A geared motor turns the left side brush of a floor robot. This part closes the gearbox from above and carries the motor. Datum: the brush's axis; x aft, y right, z up from the floor.

- The gearbox below ends at z 28.6. Its chambers have radii 13.5, 17.0 and 11.7 mm at (0, 0), (14.1, 5.1) and (0.3, 17.5), with 1.6 mm walls.
- A 2 mm gear pin at (14.1, 5.1) ends at z 29.8 and needs support. A stalled brush pushes it sideways with up to 14 N.
- The gear on that pin has a 16.3 mm tip radius and reaches z 28.25.
- Motor, above, at (0.3, 17.5): 32 mm can, 6.4 mm boss 1.5 mm high, two M2.5 holes 17 mm apart, screw heads 5 mm.
- Chassis bosses for 2.9 mm screws: (-18.5, 10.5), (9, -17.5), (22, 26.5).
- Dust and hair; 100,000 a year.

The part is a flat plate with a few bores, moulded in PA6, which stays tough under screw heads and a shaking motor. Its outline follows the three chambers and their walls, with an ear at each chassis boss. The same three screws then clamp cover and gearbox to the chassis.

The plate is 1.8 mm thick, just more than the motor's boss, which centres in a 6.5 mm hole.

The motor's screw heads hang into the gearbox beside the large gear. I set the two holes square to the line between motor and gear pin. Each head then clears the teeth by about 1.5 mm; in line, one would hit the gear.

The pin's end fits within the plate, but its bore would leave only 0.5 mm of plastic above it, so a blind cap rises to z 31.2 and makes that 1.3 mm. It is 4.2 mm across and passes the motor's can with about 0.4 mm to spare. Even the full 14 N on 2 x 1 mm of bore is only 7 MPa.

The part in FreeCAD (millimetres):

```python
"""Left brush cover."""

import math
import FreeCAD as App
import Part
from FreeCAD import Vector

LEFT, RIGHT = -1, 1
SIDES = (LEFT, RIGHT)
BIG = (2.9, 9.5, 5.5, 2.4, 2.3, 3.3, 6)
HOLE = 5
SHIFT = 0.4
GEAR_PIN_D = 2
MOTOR_HOLES = 17
MOTOR_BOSS = 6.4
BRUSH_STAGES = ((0.5, 10, 50, -20), (0.5, 10, 64, 222))
BRUSH_SPLIT_Z = 28.6
BRUSH_WALL = 1.6
BRUSH_EARS = ((-18.5, -10.5), (9, 17.5), (22, -26.5))
EAR_T = 1.8
IDLER_PIN_Z = (17.8, 29.8)


def polar(r, angle, centre=(0, 0)):
    return centre[0] + r * math.cos(math.radians(angle)), centre[1] + r * math.sin(math.radians(angle))


def train(stages):
    """Centres of a gear train from its output."""
    centres = [(0, 0)]
    for module, pinion, wheel, way in stages:
        centres.append(polar(module * (pinion + wheel) / 2, way, centres[-1]))
    return centres


def tip_r(module, teeth, shift):
    return module * (teeth / 2 + 1 + shift - 0.1 * (shift > 0))


BRUSH_GEARS = train(BRUSH_STAGES)
BRUSH_ROOMS = [*(tip_r(m, z, -SHIFT) + 0.7 for m, _, z, _ in BRUSH_STAGES), 11.7]
BRUSH_MOTOR_TURN = BRUSH_STAGES[-1][3] + 90


def link(a, b, width):
    """A slot whose end arcs are centred on a and b."""
    a, b = Vector(*a, 0), Vector(*b, 0)
    along = (b - a).normalize() * (width / 2)
    side = Vector(-along.y, along.x, 0)
    outline = [
        Part.LineSegment(a - side, b - side),
        Part.Arc(b - side, b + along, b + side),
        Part.LineSegment(b + side, a + side),
        Part.Arc(a + side, a - along, a - side),
    ]
    return Part.Face(Part.Wire([edge.toShape() for edge in outline]))


def post(d, root, tip, place):
    """A round boss, d across."""
    return Part.makeCylinder(d / 2, abs(tip - root), Vector(*place, min(root, tip)))


def bore(d, mouth, end, place, lead=0.3):
    """A cored hole, d across, with a lead-in at its mouth."""
    start = Vector(*place, mouth)
    way = Vector(0, 0, math.copysign(1, end - mouth))
    hole = Part.makeCylinder(d / 2, abs(end - mouth), start, way)
    if lead:
        hole = hole.fuse(Part.makeCone(d / 2 + lead, d / 2, lead, start, way))
    return hole


def motor_screw_points(centre, angle):
    return [polar(s * MOTOR_HOLES / 2, angle, centre) for s in SIDES]


def brush_case_plate(z0, z1):
    parts = []
    for centre, r in zip(BRUSH_GEARS, BRUSH_ROOMS):
        parts.append(Part.makeCylinder(r + BRUSH_WALL, z1 - z0, Vector(*centre, z0)))
    for ear in BRUSH_EARS:
        outline = link(ear, [v / 2 for v in ear], 7)
        parts.append(outline.translated(Vector(0, 0, z0)).extrude(Vector(0, 0, z1 - z0)))
    return parts[0].multiFuse(parts[1:]).removeSplitter()


def make_right_brush_cover():
    top, idler, motor = BRUSH_SPLIT_Z + EAR_T, BRUSH_GEARS[1], BRUSH_GEARS[2]
    cover = brush_case_plate(BRUSH_SPLIT_Z, top)
    cover = cover.fuse(post(4.4, top - 1, BRUSH_SPLIT_Z - 0.1, idler))
    cover = cover.fuse(post(4.2, top - 1, IDLER_PIN_Z[1] + 1.4, idler)).removeSplitter()
    holes = [
        bore(GEAR_PIN_D + 0.05, BRUSH_SPLIT_Z - 0.1, IDLER_PIN_Z[1] + 0.1, idler),
        bore(MOTOR_BOSS + 0.1, top, BRUSH_SPLIT_Z, motor),
    ]
    holes += [bore(2.7, top, BRUSH_SPLIT_Z, p, 0) for p in motor_screw_points(motor, BRUSH_MOTOR_TURN)]
    holes += [bore(BIG[HOLE], top, BRUSH_SPLIT_Z, ear, 0) for ear in BRUSH_EARS]
    for hole in holes:
        cover = cover.cut(hole)
    return cover.removeSplitter()


result = make_right_brush_cover().mirror(Vector(0, 0, 0), Vector(0, 1, 0))
Part.show(result)
```
